Each side of our pool cleaner has a track running round two wheels. This plate closes the outside, keeps the wheels on and shows the brand's white.

Datum: the middle of the plate's outer face, x along the cleaner, depths measured inward, in mm. Two fixed axles, 12 across, stand at x ±91.5. They end 8.5 deep and are tapped M5 for screws 12 long, with heads 17.5 across and 4 high. On each axle a wheel bearing's outer face lies 13 deep; only its inner race, 15.8 across, may be touched. The wheels' outer faces are 9 deep. The track's inner face runs at radius 82.8 about the axles; from 12.3 deep inward, its teeth stand 4.5 further in.

A dealer takes the plate off with a cross-head screwdriver. It sees sun and chlorine, and 200 N if a full cleaner is stood on its side. The cleaner needs one left and one right, 40,000 in all a year.

The plate is the same above and below its centre line, so one ASA moulding turned over fits the other side and a second tool is saved.

It is 343 × 160 mm, with ends of 80 mm radius. That leaves 2.8 mm to the track's inner face all round, and its 8 mm rim stops 1 mm short of the wheels. The face is 4.3 mm thick, and down to 2.8 mm in its two shallow scoops, with ribs behind, for the load when the cleaner lies on its side.

Two sleeves fit over the axle ends and stop 0.3 mm from the bearings. The front one is 15.6 mm across, so it can only touch the inner race. The rear one is 17.2 mm long for its slot, so a plain end would pass the inner race by 0.7 mm at each side. The gap is the wheel's end play and closes whenever the wheel is pushed outward, and a plain end would then rub the outer race. So the last 1 mm of the rear sleeve is cut away but for two lands, above and below the slot, each 4 mm wide along x and 14.6 mm over both; these stay on the inner race wherever the axle stands in the slot. One hole locates the plate. The other is a slot 1.6 mm longer, which takes up variation in the spacing.

The screw heads sit in recesses 5.5 mm deep, below the face. Two finger recesses give a grip for pulling the plate off. Their backs reach 13.6 mm deep between the wheels and pass the track's teeth by 1 mm.

The part in CadQuery (millimetres):

```python
"""Side plate. x points to the rear. The front axle locates it; the rear one stands in a slot."""

import math
import cadquery as cq

HALF_WIDTH = 197
AXLE_Y = 91.5
TRACK_X = 160.5
PLATE_R = 80
PLATE_DEPTH = 8
SCREW_RECESS = 5.5
BEARING_BORE = 12
WHEEL_HUB = 23.5
END_PLAY = 0.3


def level(z):
    return cq.Workplane("XY", origin=(0, 0, z))


def both_sides(half):
    """An outline from its right half."""
    return [*half, *((-p[0], *p[1:]) for p in reversed(half) if p[0])]


def outline(corners, grow, workplane):
    """A closed wire through corners (u, v) or (u, v, radius), grown outward."""
    spots = [cq.Vector(c[0], c[1], 0) for c in corners]
    sense = math.copysign(1, sum(a.cross(b).z for a, b in zip(spots, spots[1:] + spots[:1])))
    runs = []
    for k, corner in enumerate(corners):
        come = (spots[k] - spots[k - 1]).normalized()
        go = (spots[(k + 1) % len(spots)] - spots[k]).normalized()
        tip = spots[k] + (come + go).cross(cq.Vector(0, 0, sense)) * (grow / (1 + come.dot(go)))
        turn = math.atan2(come.cross(go).z, come.dot(go))
        if len(corner) > 2 and corner[2] and abs(turn) > 1e-3:
            radius = max(corner[2] + grow * math.copysign(1, turn * sense), 0.3)
            back = radius * math.tan(abs(turn) / 2)
            middle = tip + (go - come).normalized() * (radius / math.cos(turn / 2) - radius)
            runs.append((tip - come * back, middle, tip + go * back))
        else:
            runs.append((tip,))
    at = runs[0][0]
    wire = workplane.moveTo(at.x, at.y)
    for run in runs:
        if (run[0] - at).Length > 1e-5:
            wire = wire.lineTo(run[0].x, run[0].y)
        if len(run) == 3:
            wire = wire.threePointArc((run[1].x, run[1].y), (run[2].x, run[2].y))
        at = run[-1]
    return wire.close()


def between(*outlines):
    """A solid ruled from outline to outline."""
    return cq.Workplane(obj=cq.Solid.makeLoft([o.val() for o in outlines], True))


def prism(corners, start, end, grow=0.0, draft=0.0):
    """A prism from level(start) to level(end), its sides opening by the draft."""
    first = outline(corners, grow, level(start))
    if not draft:
        return first.extrude(end - start)
    return between(first, outline(corners, grow + abs(end - start) * math.tan(math.radians(draft)), level(end)))


def rectangle(width, height, radius=0.0, u=0.0, v=0.0):
    return [(u + a * width / 2, v + b * height / 2, radius) for a, b in ((-1, -1), (1, -1), (1, 1), (-1, 1))]


def slot(x, more, diameter):
    return rectangle(diameter + more, diameter, diameter / 2, x, 0)


def plate_body(wall=0.0):
    """The side plate with its face on z = 0, or the room behind it."""
    shape = rectangle(2 * (AXLE_Y + PLATE_R), 2 * PLATE_R, PLATE_R)
    if not wall:
        steps = [(0, -PLATE_DEPTH), (-0.15, -2.6), (-1, -1.2), (-4.5, 0)]
    else:
        steps = [(-0.75 * wall, -PLATE_DEPTH - 10), (-0.75 * wall - 0.3, -wall - 1), (-4.5, -wall)]
    return between(*(outline(shape, grow, level(z)) for grow, z in steps))


def finger_recess(grow=0.0):
    return between(
        outline(both_sides([(41, 75.2, 0.6), (25, 62, 34)]), grow, level(0.5 - grow)),
        outline(both_sides([(29, 74.6, 0.6), (19, 66.5, 26)]), grow, level(-11 - grow)),
    ).mirror("XZ", union=True)


def screw_recess(x, stretch, grow=0.0):
    return prism(rectangle(19 + stretch, 19, 9.5, x, 0), -SCREW_RECESS - grow, 0.5 - grow, grow - 0.2, 1.5)


screws = ((-AXLE_Y, 0), (AXLE_Y, 1.6))

plate = plate_body().cut(plate_body(4.3))
plate = plate.union(finger_recess(2.6))
for x, more in screws:
    plate = plate.union(screw_recess(x, more, 3))

# Sleeves; the rear one ends in two lands, which touch only the bearing's inner race
tip = TRACK_X + WHEEL_HUB + END_PLAY - HALF_WIDTH
for x, more in screws:
    plate = plate.union(prism(slot(x, more, 15.6), tip + (1 if more else 0), -SCREW_RECESS - 2, 0, 0.7))
plate = plate.union(prism(rectangle(4, 14.6, 0, AXLE_Y, 0), tip, tip + 1.5, 0, 0.7))  # the axle's slot parts it in two

# Ribs
ribs = [
    (2 * AXLE_Y - 23, 1.8, 0, 0),
    *((1.8, 154, s * 48, 0) for s in (1, -1)),
    *((1.8, 66, s * AXLE_Y, t * 44.5) for s in (1, -1) for t in (1, -1)),
    *((65, 1.8, s * (AXLE_Y + 45), 0) for s in (1, -1)),
]
for w, h, u, v in ribs:
    plate = plate.union(prism(rectangle(w, h, 0, u, v), -PLATE_DEPTH + 0.5, -3, 0, 1))

plate = plate.cut(finger_recess())
for x, more in screws:
    plate = plate.cut(screw_recess(x, more))

scoop = cq.Workplane(cq.Plane(origin=(0, 43, -1.5), xDir=(1, 0, 0), normal=(0, -0.045, 1)))
shape = both_sides([(103, 38), (75, 11, 90), (55, 0, 35)])
plate = plate.cut(
    between(outline(shape, 0, scoop), outline(shape, 3.5, scoop.workplane(offset=2))).mirror("XZ", union=True)
)

for x, more in screws:
    plate = plate.cut(prism(slot(x, more, 5.5), -20, 0))
    plate = plate.cut(prism(slot(x, more, BEARING_BORE + 0.1), -SCREW_RECESS - 3, -20, 0, 0.55))

result = plate
```
